- Joins a pipette's eight-channel manifold to its handle. Clamped finger-tight, the joint must swivel by hand but not rock.
- Datum: the handle frame's lower end face; distances downward.
- Above the datum: a centring ring of 9.7 mm bore. A sprung stop with an end face 7.35 to 9.6 mm in diameter comes down to 3 mm above the datum and must land on this part.
- Coupling nut: 16.6 mm room inside, floor at 3 mm with an 11.2 mm hole. Its M18 thread must not turn when the manifold is swivelled.
- Neck housing in two halves, clamped round the part from 5.3 to 25.5 mm. It must not turn on it.
- Inside: a return spring of 6 mm outside diameter, seated at 23.5 mm, and a 4 mm pushrod through its middle, with a 6.2 mm head above the spring.
- Loads: 100 N on the top, 1,575 N mm bending, 11 N from the spring.
- 121 °C; 10,000 a year.

One hollow piece does four jobs here: swivel, clamp, plunger stop and spring housing. PPS with 40% glass holds its length under clamping in the autoclave, which matters because the top face ends the plunger's travel.

The top is a 9.6 mm spigot, 3 mm high, that fits the centring ring. Below it, a 16.4 mm flange is clamped against the frame. The flange's underside slopes to a land only 13.8 mm across. The nut rubs there, well inside its thread, so the flange slips before the nut can turn.

The tube is 11 mm outside. Its bore for the spring narrows from 7.25 mm at the top to 6.7 mm at the floor. Just below the nut, where the bore is 7.1 mm, 1,575 N mm on a section modulus of 108 mm³ gives 15 MPa; the waist further down would see about 21 MPa if the neck had taken none of it by then. A floor 2 mm thick seats the spring and lets the pushrod through.

A square waist, 9.2 mm across, keys the tube in the neck. Its ends slope, so the clamped halves wedge in without play. Side halves of the mould form it.

The model, in FreeCAD:

```python
"""Neck tube.

z = 0 is its top face, 3 mm above the datum, and z runs downward. Stations count from the top of the handle, which puts the datum at FRAME_END.
"""

import math

import FreeCAD as App
import Part
from FreeCAD import Vector

GUIDE_D = 9.6
GUIDE_L = 3
FRAME_END = 108.5
TUBE_D, TUBE_FLOOR, TUBE_END, TUBE_FLANGE, TUBE_GROOVE, TUBE_SQUARE = 11, 132, 134, (16.4, 2.7), (122, 124.5), 9.2
SWIVEL_SEAT, SWIVEL_LAND = FRAME_END + TUBE_FLANGE[1] + 0.3, 13.8  # a land well inside the thread, so that swivelling can't turn the nut
PUSHROD_D = 4
PUSHROD_HEAD = (6.2, 1.8)


def spin(outline, zero=0):
    """Revolves a closed outline of (station, diameter) corners about z."""
    points = [Vector(d / 2, 0, s - zero) for s, d in outline]
    face = Part.Face(Part.makePolygon(points + points[:1]))
    return face.revolve(Vector(0, 0, 0), Vector(0, 0, 1), 360)


def diamond(size, z):
    """A square with its corners on the x and y axes."""
    r = size / math.sqrt(2)
    return Part.makePolygon([Vector(r, 0, z), Vector(0, r, z), Vector(-r, 0, z), Vector(0, -r, z), Vector(r, 0, z)])


def waist(zero=0):
    """The square waist that keys the tube in the neck; the screws wedge the neck's rib between its slanted flanks."""
    (near, far), wide = TUBE_GROOVE, TUBE_D + 0.6
    squares = [(near - 0.1, wide), (near + 0.3, TUBE_SQUARE), (far - 0.3, TUBE_SQUARE), (far + 0.1, wide)]
    return Part.makeLoft([diamond(size, x - zero) for x, size in squares], True, True)


top, under, bore = FRAME_END - GUIDE_L, FRAME_END + TUBE_FLANGE[1], PUSHROD_HEAD[0] + 0.5

notches = Part.makeCylinder(TUBE_D, TUBE_GROOVE[1] - TUBE_GROOVE[0] + 0.2, Vector(0, 0, TUBE_GROOVE[0] - 0.1 - top))
notches = notches.cut(waist(top))

tube = spin([(top, bore + 0.55), (top, GUIDE_D - 0.5), (top + 0.4, GUIDE_D), (FRAME_END, GUIDE_D), (FRAME_END, TUBE_FLANGE[0]), (under, TUBE_FLANGE[0]), (SWIVEL_SEAT, SWIVEL_LAND),
             (SWIVEL_SEAT, TUBE_D), (TUBE_END, TUBE_D), (TUBE_END, PUSHROD_D + 0.5), (TUBE_FLOOR, PUSHROD_D + 0.5), (TUBE_FLOOR, bore)], top)
tube = tube.cut(notches)

result = tube
Part.show(result)
```
